Two identical walls close a robot arm's turret, 2,000 a year. Each carries a servo; the right one also anchors a levelling rod. Datum: the turning axis at the fixed plate's top, x forward, z up.

The servo's output is at (7.5, 36.5). Its case, 22.8 x 12.2 mm, lies level, centred 5.3 mm behind the output, and passes through the wall; the 32.3 mm ears bear outside. A clamping collar uses two M3 screws 10.5 mm above and below the case's centre. The rod's M3 pivot is at (-28.75, 53.4) and pulls about 2 N. End walls 3 mm thick, centred on x = -32.5 and 18.5, have tabs 4.5 high at 9.25 and 21.75 up, and a trapped M3 nut at 15.5. On the right, a servo plug, 7.8 x 2.6 mm, must pass through behind the servo. Screw heads on the fixed plate stand 2.4 high. The servo can stall at 0.18 N m.

The wall is a pattern of openings in one plane, so I cut it from 3 mm acrylic by laser. Making both sides the same saves a drawing and a spare part; the left one simply doesn't use the rod's hole and the plug's opening.

The servo's window is 23.1 x 12.5, the case plus 0.3 mm, and lies so that the output comes out at (7.5, 36.5). Stall torque goes into the long sides of this window and the collar's two screws.

The end walls' tabs get slots of 3.2 x 4.7, with a 3.2 mm screw hole between each pair. The outline runs from x = -37.5 to 23, which leaves about 3 mm outside the slots. Its lower edge is at 4.8, so it passes 2.4 above the screw heads.

The rod's pivot is higher than the front of the wall needs to be, so the top edge slopes up from 49.5 at the front and ends in a rounded ear of 5.1 mm radius. A 4 x 9 opening at (-25, 35.5) lets the servo plug through.

CAD program (FreeCAD, mm):

```python
"""Side plate, drawn flat from the turret's datum: x is forward, y is up (the brief's z), and the thickness runs along z, toward the turret's right."""

import math
import FreeCAD as App
import Part
from FreeCAD import Vector

SHEET = 3  # black cast acrylic, gauged to 0.1 either way: all flat pieces
PLAY = 0.2  # in slots, and between links that move on each other
LAYER = SHEET + PLAY
M3_HOLE = 3.2
SERVO_L, SERVO_W, SERVO_AX = 22.8, 12.2, 6.1
SERVO_MID = SERVO_AX - SERVO_L / 2
SERVO_WINDOW = (SERVO_L + 0.3, SERVO_W + 0.3)
COLLAR_SCREW = 10.5
SIDE_REAR, SIDE_FRONT, SIDE_BOTTOM, SIDE_TOP, SIDE_EAR_R = -37.5, 23, 4.8, 49.5, 5
SIDE_WIRE_WAY = (-25, 35.5)
CROSS_X = (-32.5, 18.5)
CROSS_BOTTOM = 7
CROSS_TOP = 24
CROSS_TAB = 4.5
CROSS_SCREW_Z = (CROSS_BOTTOM + CROSS_TOP) / 2
SHOULDER = Vector(7.5, 36.5, 0)
LEVEL_L, LEVEL_ANGLE = 40, 155  # short side of the upper arm's levelling parallelogram


def polar(length, degrees):
    return Vector(length * math.cos(math.radians(degrees)), length * math.sin(math.radians(degrees)), 0)


def outline(points, radius=0):
    """A polygon, its points counter-clockwise, with rounded corners, as thick as the sheet."""
    corners = [Vector(*p) for p in points]
    shape = Part.Face(Part.makePolygon(corners + corners[:1])).extrude(Vector(0, 0, SHEET))
    if radius:
        shape = shape.makeFillet(radius, [e for e in shape.Edges if e.BoundBox.ZLength > SHEET / 2])
    return shape


def span(x0, x1, y0, y1, radius=0):
    return outline([(x0, y0), (x1, y0), (x1, y1), (x0, y1)], radius)


def holes(places, diameter):
    return [Part.makeCylinder(diameter / 2, SHEET, Vector(x, y, 0)) for x, y in places]


def row(count, pitch):
    return [(k - (count - 1) / 2) * pitch for k in range(count)]


LEVEL_FOOT = SHOULDER + polar(LEVEL_L, LEVEL_ANGLE)


def servo_window():
    """Clears an MG90S case; the origin is the output's axis."""
    return span(SERVO_MID - SERVO_WINDOW[0] / 2, SERVO_MID + SERVO_WINDOW[0] / 2, -SERVO_WINDOW[1] / 2, SERVO_WINDOW[1] / 2)


def servo_seat():
    """The window and the holes of the collar's screws."""
    return [servo_window()] + holes([(SERVO_MID, y) for y in row(2, 2 * COLLAR_SCREW)], M3_HOLE)


def cross_tabs():
    return [(CROSS_BOTTOM, CROSS_BOTTOM + CROSS_TAB), (CROSS_TOP - CROSS_TAB, CROSS_TOP)]


plate = outline([(SIDE_REAR, SIDE_BOTTOM), (SIDE_FRONT, SIDE_BOTTOM), (SIDE_FRONT, SIDE_TOP), (-14, SIDE_TOP + 4),
                 LEVEL_FOOT + polar(SIDE_EAR_R, 72), LEVEL_FOOT + polar(SIDE_EAR_R, 150), (SIDE_REAR, SIDE_TOP - 3)], 1.5)
plate = plate.fuse(Part.makeCylinder(SIDE_EAR_R + 0.1, SHEET, LEVEL_FOOT)).removeSplitter()

openings = holes([(LEVEL_FOOT.x, LEVEL_FOOT.y)], M3_HOLE)
openings += [shape.translated(SHOULDER) for shape in servo_seat()]
for x in CROSS_X:
    for low, high in cross_tabs():
        openings.append(span(x - LAYER / 2, x + LAYER / 2, low - PLAY / 2, high + PLAY / 2))
openings += holes([(x, CROSS_SCREW_Z) for x in CROSS_X], M3_HOLE)
wire_x, wire_y = SIDE_WIRE_WAY
openings.append(span(wire_x - 2, wire_x + 2, wire_y - 4.5, wire_y + 4.5, 1))  # a servo plug passes

result = plate.cut(openings).removeSplitter()
Part.show(result)
```
